Background: arms slide along an H beam on plastic strips, and falling ballast would ruin the strips. This cover protects the front half of the beam. Sizes are from the beam's centreline, its middle and the top of its flange.

- Supports: tops 60 mm up, with M8 threads 40 mm either side at 320 from the middle, and 18 mm either side at 965, 1,220 and 1,600.
- It runs between a pedestal face at 55 and an end plate at 1,688.
- Strips: up to 124 mm out, tops 9 mm up.
- Moving side plates: outer faces 137 mm out, tops 40 mm up.
- Three 15 mm pipes come along above the cover, 35 left, 15 right and 70 right, and turn down through it at 1,648.
- Two M16 cap screws at 200, 70 mm either side, are tightened through it.
- Each side needs a seat for a 44 × 30 mm pipe clamp base at 360.
- 20 a year.

One sheet of 3 mm S235, laser-cut and folded twice, does this without tooling. The top is flat to 132 mm each side. From there a 60 mm skirt slopes down at 50°, passes 8 mm clear of the moving side plates and ends about 170 mm out, well beyond the strips. The skirt is also long enough to seat the clamp base.

The sheet runs from 62 to 1,686 mm, which leaves 7 mm at the pedestal and 2 mm at the end plate. Eight 9 mm holes match the supports. Two 34 mm holes let a socket down onto the M16 screws.

For the pipes I cut an open notch in the end, 150 wide and 62 deep, set 17 mm off centre. That leaves about 15 mm beside the outer pipes, so three bent pipes needn't meet three exact holes.

The part in CadQuery (millimetres):

```python
"""Front cover. z = 0 is the underside of the sheet, 60 mm above the top of the flange; the cover runs from the beam's middle towards -y."""

from math import cos, radians, sin, tan
import cadquery as cq

CLEAR = {8: 9, 10: 11, 12: 13.5, 16: 17.5}
BEAM_L = 3400
END_T = 12
FLANGE_L = BEAM_L - 2 * END_T
COVER_T, COVER_R, COVER_HALF, SKIRT_L, SKIRT_ANGLE = 3, 5, 132, 60, 50
POST_SCREW_X, PIPE_POST_SCREW_X = 18, 40  # at 320 two other pipes run above the cover, 17 mm either side, and the screws stand beside them
DIVIDER_Y, PIPE_POST_Y = -965, -320
POSTS_Y = [-1600, -1220, DIVIDER_Y, PIPE_POST_Y, 320, 810, 1220, 1600]
COVER_START = 62
COVER_END = FLANGE_L / 2 - 2
FRONT_COVER = (-COVER_END, -COVER_START)
PIPE_NOTCH = (150, 62, 17)  # width, depth, middle
ACCESS_HOLE = 34  # over each saddle bolt, for a torque wrench
SADDLE_BOLTS = (140, 400)
BOTH = (1, -1)


def polar(r, angle, centre=(0, 0)):
    return (centre[0] + r * cos(radians(angle)), centre[1] + r * sin(radians(angle)))


def corners(size):
    return [(s * size[0] / 2, e * size[1] / 2) for s in BOTH for e in BOTH]


def cover_screws(span):
    return [(s * (PIPE_POST_SCREW_X if y == PIPE_POST_Y else POST_SCREW_X), y) for y in POSTS_Y if span[0] < y < span[1] for s in BOTH]


def cover_holes(span):
    """Each hole's place and diameter."""
    return [*((at, CLEAR[8]) for at in cover_screws(span)), *((at, ACCESS_HOLE) for at in corners(SADDLE_BOLTS) if span[0] < at[1] < span[1])]


def cover(span):
    """A sheet with two sloping skirts that keeps ballast off the wear strips."""
    edge = (COVER_HALF, COVER_T)
    tip = polar(SKIRT_L, -SKIRT_ANGLE, edge)
    inner_edge = (COVER_HALF - COVER_T * tan(radians(SKIRT_ANGLE / 2)), 0)
    inner_tip = polar(COVER_T, -SKIRT_ANGLE - 90, tip)
    half = [edge, tip, inner_tip, inner_edge]
    part = (
        cq.Workplane("XZ", origin=(0, span[1], 0))
        .polyline(half + [(-x, z) for x, z in reversed(half)])
        .close()
        .extrude(span[1] - span[0])
        .edges("|Y and >>Z[-2]")
        .fillet(COVER_R)
        .edges("|Y and >Z")
        .fillet(COVER_R + COVER_T)
    )
    for at, d in cover_holes(span):
        part = part.faces(">Z").workplane(origin=(0, 0, COVER_T)).pushPoints([at]).hole(d)
    return part


def pipe_notch():
    return (
        cq.Workplane("XY")
        .center(PIPE_NOTCH[2], FRONT_COVER[0])
        .rect(PIPE_NOTCH[0], 2 * PIPE_NOTCH[1])
        .extrude(COVER_T)
        .edges("|Z")
        .fillet(10)
    )


def make_front_cover():
    return cover(FRONT_COVER).cut(pipe_notch())


result = make_front_cover()
```
